The output of a toy gear motor needs a face on each side, to which an arm is pinned. Depths are from the motor's middle plane.

The case, in ABS, offers a 21.7 mm bore from 5.05 to 8.0 mm. The gear inside has four dogs at 45 degrees to the cross axes, 2.3 mm wide at depth 4.85, from radius 4.8 to 7.4 and ending at 9.0. Shoulders on them stop our part at 4.85. Two hooks of the gear, opposite each other on either cross axis, radius 3.6 and ending at 8.0, have barbs 2.2 mm wide out to 4.2 that catch at 6.75; a thin blade must be able to free them.

An arm beam lies at 12.05 and takes two 4.8 mm snap pins, 16 mm apart, in any quarter turn. The pins' collars, 5.9 mm across, reach from 11.2 to 12.8, and their lips are widest at 4.5. A 4.8 mm cross axle with blades 1.9 mm thick should fit the centre. Stall: 0.25 N m on this part, 30 N on the bore. Greased, indoors. 200,000 a year.

The part is bearing, coupling and arm mount in one. Acetal slides well on ABS and is tough at the pins, so no separate bush is needed. It is injection moulded and parted at depth 10.4, where the raised cross for the arm stands out 0.2 past the flange; this keeps the seam off the journal.

The journal is 21.6 across, for 0.1 of play. A flange 23 across runs 0.15 outside the case and locates the hub sideways. Four slots fit the dogs with 0.02 of play and follow their draft. At stall each dog brings 0.25 / (4 × 0.0061) = 10 N.

Four pin holes on a 16 circle suit any quarter turn. Each arm pin carries 0.25 / 0.016 = 16 N, and its lip snaps behind the journal's inner end. Between hole and journal only 0.35 of wall would remain, too thin to fill, so it is opened there. Four windows round the cross hole form the hooks' ledges at 6.6 and let a blade in from outside.

The model, in CadQuery:

```python
"""Hub disc."""

from math import cos, hypot, radians, sin, tan
import cadquery as cq

PITCH = 8
DRAFT = 0.6
BEAM_H = 7.4
BEAM_W = 7.9  # along the holes
HOLE_D = 4.9  # at its waist
RECESS_D, RECESS_DEPTH, RECESS_DRAFT = 6.2, 0.8, 4
AXLE_D, BLADE = 4.8, 1.9
GRIP, PAD_R = 0.07, 4  # two shallow pads bear on the blade tips, and the thin walls behind them spring
CROSS_PLAY, CROSS_RELIEF = 0.06, 0.12  # its flanks and the other two tips stand clear
SEAM = 0.05  # half the gap between this part and the arm beam
SLIP = 0.15  # least play of a moulded slip fit
BODY_HALF = 12 - SEAM
HUB_R, HUB_FLANGE, HUB_FACE = 11.5, 8.15, 11
JOURNAL_D = 21.6
HOLE_RELIEF = 3.4  # opens each pin hole to the journal, where no wall would fill
JOURNAL_END = PITCH - BEAM_W / 2 + RECESS_DEPTH  # the arm's pins snap behind it
DOG_T = 2.4
DOG_IN = 4.8
DOG_PLAY = 0.02
DOG_SLOT_END, DOG_SLOT_FLOOR = 9.6, 9.6  # the floor stands clear of the gates on the dogs' ends
HUB_DIMPLE_R, HUB_DIMPLE_D = 8.2, 2.6
HOOK_R = 3.6
LEDGE = 6.6
RELEASE_IN, RELEASE_OUT, RELEASE_W = 3.15, 4.3, 2.7  # windows in the hub's face, through which a blade frees the hooks
DIMPLE_DEPTH = 0.3


def polar(origin, radius, angle):
    return origin[0] + radius * cos(radians(angle)), origin[1] + radius * sin(radians(angle))


HUB = (0, 0)
SEAT = BEAM_W / 2 - RECESS_DEPTH


def post(at, d, start, end, draft=DRAFT):
    """A round boss or core pin along z, d across at its start."""
    length = abs(end - start)
    return cq.Solid.makeCone(
        d / 2,
        d / 2 - length * tan(radians(draft)),
        length,
        cq.Vector(*at, start),
        cq.Vector(0, 0, 1 if end > start else -1),
    )


def cross_hole():
    """Two pads grip the axle's tips along y; the thin walls between those tips and the windows are the springs."""
    hole = (
        cq.Workplane("XY")
        .rect(AXLE_D + CROSS_RELIEF, BLADE + CROSS_PLAY)
        .extrude(BODY_HALF)
        .union(cq.Workplane("XY").rect(BLADE + CROSS_PLAY, PITCH).extrude(BODY_HALF))
    )
    hole = hole.edges("|Z").filter(lambda e: hypot(e.Center().x, e.Center().y) < 2).fillet(0.3)
    for s in (1, -1):
        pad = cq.Workplane("XY").center(0, s * (PAD_R - (AXLE_D - GRIP) / 2)).circle(PAD_R).extrude(BODY_HALF)
        hole = hole.intersect(pad)
    return hole.edges("|Z").filter(lambda e: hypot(e.Center().x, e.Center().y) > 2).fillet(0.2)


def pin_hole():
    """The room for a pin through a beam's width, with a recess at each mouth."""
    mouth = RECESS_D / 2
    recess = mouth - RECESS_DEPTH * tan(radians(RECESS_DRAFT))
    bore = HOLE_D / 2 + SEAT * tan(radians(DRAFT))
    return (
        cq.Workplane("XZ")
        .polyline([
            (0, -BEAM_W / 2), (mouth, -BEAM_W / 2), (recess, -SEAT), (bore, -SEAT),
            (HOLE_D / 2, 0),
            (bore, SEAT), (recess, SEAT), (mouth, BEAM_W / 2), (0, BEAM_W / 2),
        ])
        .close()
        .revolve(360, (0, 0, 0), (0, 1, 0))
    )


def dog_slot():
    """A radial slot along x; four centre a disc on its dogs and core it out, and follow the dogs' draft."""
    width = DOG_T + DOG_PLAY - 2 * JOURNAL_END * tan(radians(DRAFT))
    start = DOG_IN - 0.1
    outline = cq.Sketch().rect(DOG_SLOT_END - start, width).vertices().fillet(0.3)
    return (
        cq.Workplane("XY", origin=((start + DOG_SLOT_END) / 2, 0, JOURNAL_END))
        .placeSketch(outline)
        .extrude(DOG_SLOT_FLOOR - JOURNAL_END, taper=DRAFT)
    )


def release_windows():
    """Their floors are the ledges that the hooks catch on."""
    return (
        cq.Workplane("YX", origin=(0, 0, BODY_HALF))
        .polarArray((RELEASE_IN + RELEASE_OUT) / 2, 0, 360, 4)
        .rect(RELEASE_OUT - RELEASE_IN, RELEASE_W)
        .extrude(BODY_HALF - LEDGE, taper=DRAFT)
    )


flange, j = HUB_FLANGE, JOURNAL_D / 2
disc = (
    cq.Workplane("XZ")
    .polyline([
        (0, JOURNAL_END), (j - 0.3, JOURNAL_END), (j, JOURNAL_END + 0.3), (j, flange),
        (HUB_R, flange), (HUB_R, HUB_FACE - 0.6), (HUB_R - 0.8, HUB_FACE), (0, HUB_FACE),
    ])
    .close()
    .revolve(360, (0, 0, 0), (0, 1, 0))
)
for angle in (0, 90):  # raised cross that the arm's rails bear on
    disc = disc.union(
        cq.Workplane("XY", origin=(0, 0, HUB_FACE - 0.6))
        .slot2D(2 * PITCH + BEAM_H, BEAM_H, angle)
        .extrude(BODY_HALF - HUB_FACE + 0.6)
    )
pin = pin_hole()
for x, y in ((PITCH, 0), (0, PITCH), (-PITCH, 0), (0, -PITCH)):
    disc = disc.cut(pin.translate((x, y, PITCH)))
disc = disc.cut(
    cq.Workplane("XY", origin=(0, 0, JOURNAL_END))
    .polarArray(j, 0, 360, 4)
    .rect(4, HOLE_RELIEF)
    .extrude(flange - JOURNAL_END, taper=1)
)
disc = disc.cut(cross_hole())
disc = disc.cut(post(HUB, 2 * HOOK_R + SLIP + 0.1, JOURNAL_END, flange))  # room for the hooks
disc = disc.cut(release_windows())
slot = dog_slot()
for angle in (45, 135, 225, 315):
    disc = disc.cut(slot.rotate((0, 0, 0), (0, 0, 1), angle))
disc = disc.cut(post(polar(HUB, HUB_DIMPLE_R, 45), HUB_DIMPLE_D, HUB_FACE, HUB_FACE - DIMPLE_DEPTH, 45))  # gate dimple; the gate itself is at the rim

result = disc
```
